On the left half of a loader bucket's back, an ISO 24410 coupler needs a flat face to bear on and a latch to lock into. Measured up the wall from the ground and sideways from the bucket's middle, the hook's seat crosses the bearing face at 516 mm and the latch face must start 407 mm below it, at 120° to the bearing face; a guide stands at 577.5 mm sideways, and a prop 168 mm wide, centred at 406.5 mm, bears under the latch 58 mm out from its root. The coupler's foot presses on the latch with 19.5 kN, a 32 mm pin with a wedge end comes down through it anywhere from 368.5 to 444.5 mm sideways and pulls rearward with 13 kN, dirt must fall through, and 1,500 are needed a year.

Bearing face and latch come from one piece, so that the 120° between them doesn't depend on a weld. It is 10 mm S355 of the cold-forming grade, laser cut and bent once by 60°. The inside radius is a tight 12 mm, to clear the coupler's foot.

The latch flange is 71 mm long, which carries it 13 mm past the prop. Its slot is 128 mm wide and leaves 10 mm beside the pin at both ends of its range. The slot runs 38 mm along the flange, through the bend and 16 mm up the plate, so that bending doesn't pull it out of shape. At its lower edge it is 28 mm deep, enough for the wedge but not for the full shank. The 33 mm of flange behind it takes the pin's pull.

The plate is 265.5 mm wide at its foot and 205.5 mm above, with a 57 × 66 mm window.

The model, in CadQuery:

```python
"""Left mount plate. The ISO 24410 coupler bears on its face, and locks with a wedge pin through the slot in its flange."""

from math import cos, radians, sin, tan
import cadquery as cq

GUIDE_GAP = 1155  # the ISO 24410 coupler's 1143, and on each side a 4 mm fillet weld and 2 of play
LATCH_S, SEAT_SPAN = 109, 407  # ISO 24410 lip seat to latch face
LATCH_BEND = 60
PIN_Y, SLOT_W, SLOT_L, SLOT_UP = 406.5, 128, 38, 16  # ISO 24410 slots, widened so that 32 mm wedge pins at 737 to 889 centres have 10 to spare
PLATE, PLATE_R = 10, 12
MOUNT_Y, FOOT_Y, FOOT_S = 372, 312, 146  # the mount plate's inner edge, and its wider foot
LATCH_L, LATCH_CLIP, LATCH_TAPER = 71, 24, (32, 66)
WINDOW_H, WINDOW_W, WINDOW_AT = 57, 66, (440, 441)

SEAT_S = LATCH_S + SEAT_SPAN
bend_cos, bend_sin = cos(radians(LATCH_BEND)), sin(radians(LATCH_BEND))
LATCH = cq.Plane(
    origin=(LATCH_S, 0, PLATE), xDir=(bend_cos, 0, -bend_sin), normal=(bend_sin, 0, bend_cos)
)  # on the latch face, which runs along -x


def latch_point(along, depth):
    """A point of the section, up the latch face from the bend's corner and down into the metal."""
    return (
        LATCH_S - along * bend_cos - depth * bend_sin,
        PLATE + along * bend_sin - depth * bend_cos,
    )


def section(y, latch_length, seat_end):
    """The bent plate seen from its end, with its latch and seat cut to length."""
    tangent = PLATE_R * tan(radians(LATCH_BEND / 2))
    return (
        cq.Workplane("XZ", origin=(0, y, 0))
        .moveTo(*latch_point(latch_length, 0))
        .lineTo(*latch_point(tangent, 0))
        .tangentArcPoint((LATCH_S + tangent, PLATE), relative=False)
        .lineTo(seat_end, PLATE)
        .lineTo(seat_end, 0)
        .lineTo(LATCH_S + tangent, 0)
        .tangentArcPoint(latch_point(tangent, PLATE), relative=False)
        .lineTo(*latch_point(latch_length, PLATE))
        .close()
    )


outer, (taper_l, taper_w) = GUIDE_GAP / 2, LATCH_TAPER

plate = section(outer, LATCH_L, SEAT_S).extrude(outer - FOOT_Y)

seat_cuts = (
    cq.Workplane("XY")
    .polyline([(FOOT_S, FOOT_Y), (SEAT_S, FOOT_Y), (SEAT_S, MOUNT_Y), (FOOT_S + MOUNT_Y - FOOT_Y, MOUNT_Y)])
    .close()
    .moveTo(*WINDOW_AT)
    .rect(WINDOW_H, WINDOW_W)
    .extrude(PLATE)
)

latch_cuts = (
    cq.Workplane(LATCH)
    .polyline([(-LATCH_L, FOOT_Y), (LATCH_CLIP - LATCH_L, FOOT_Y), (-LATCH_L, FOOT_Y + LATCH_CLIP)])
    .close()
    .polyline([(-LATCH_L, outer), (-LATCH_L, outer - taper_w), (taper_l - LATCH_L, outer)])
    .close()
    .extrude(-PLATE)
)

# the pin slot runs right through the bend
pin_slot = section(PIN_Y, SLOT_L, LATCH_S + SLOT_UP).extrude(SLOT_W / 2, both=True)

result = plate.cut(seat_cuts).cut(latch_cuts).cut(pin_slot)
```
